The tank of an oil-filled transformer needs a connection low on its rear wall for the drain valve. The unit holds 338 litres of oil.

- Tank wall: flat 4 mm mild steel. The connection's axis is 30 above the tank's underside; the wall's bottom bend ends 8 above it. The opening in the wall will be cut to suit this part.
- Valve: G1/2 female socket, 13 deep, 15 bore, 26 across flats.
- Seal: a flat copper ring, 21 inside, 26 outside, 2 thick, pressed by the valve's end face. It must sit centrally.
- Load: the valve is screwed up hard with a spanner, and people will lever on it.
- Joint to the tank oil-tight for decades, outdoors, from -25 to 40 °C.
- 400 a year.

Spanner torque on the valve is the chief load, and it meets the nipple at its thinnest place, the groove beside the thread.

- **Bore 12:** the groove, 18.4 across, keeps 3.2 of wall: 153 mm² against pull and 1,002 mm³ against twist. Screwing the valve up against its ring loads it in both ways. With oiled threads (friction 0.1), 87 N m on the spanner pulls with 34 kN, or 221 MPa, and twists the groove with 47 N m, or 47 MPa; together they reach the steel's yield of 235 MPa. A hard pull, 300 N on a 300 mm spanner, gives 90 N m, so the nipple as drawn misses this need. It must be turned from S355, which yields at nearly 130 N m; on one of S235 the valve may be tightened to 60 N m only, with a torque wrench. A bore of 15, like the valve's, would leave 1.7 of wall and, in S235, yield at about 52 N m.
- **Shoulder 28 across:** it backs the whole copper ring, 26 wide.
- **Land of 1.6 before the groove:** it has the thread's full diameter and centres the ring. The groove is 1.8 wide, so the 2 mm ring cannot drop in.
- **Thread:** G1/2, ending 14 from the shoulder. After the ring, 12 enter the valve's 13 deep socket, so the ring seats before the nipple bottoms.
- **Body 26 long:** with the ring it holds the valve 28 off the wall, clear of the weld.
- **S235, to be changed to S355, turned from bar:** either welds to the tank, and all its faces are round.

The part in CadQuery (millimetres):

```python
"""Drain nipple. Its axis is z, which runs level out from the tank wall's outer face at z = 0."""

import cadquery as cq

PIPE_THREAD_D = 20.955
NIPPLE_L = 40
NIPPLE_D = 28
NIPPLE_BORE = 12
NIPPLE_SHOULDER = 26
NIPPLE_RELIEF = (18.4, NIPPLE_SHOULDER + 1.6, NIPPLE_SHOULDER + 3.4)  # a land before the shoulder centres the copper ring, which is too thick to drop into this groove


def groove(diameter, low, high, mouth):
    """What a groove of this diameter takes from a shaft or a bore of the diameter mouth."""
    return cq.Workplane("XY", origin=(0, 0, low)).circle(mouth / 2).circle(diameter / 2).extrude(high - low)


nipple = (
    cq.Workplane("XY")
    .circle(NIPPLE_D / 2)
    .extrude(NIPPLE_SHOULDER)
    .faces(">Z").edges().chamfer(0.5)
    .faces(">Z").workplane()
    .circle(PIPE_THREAD_D / 2)
    .extrude(NIPPLE_L - NIPPLE_SHOULDER)
    .faces(">Z").edges().chamfer(1.4)
    .faces(">Z").workplane()
    .hole(NIPPLE_BORE)
    .cut(groove(*NIPPLE_RELIEF, NIPPLE_D))
)

result = nipple
```
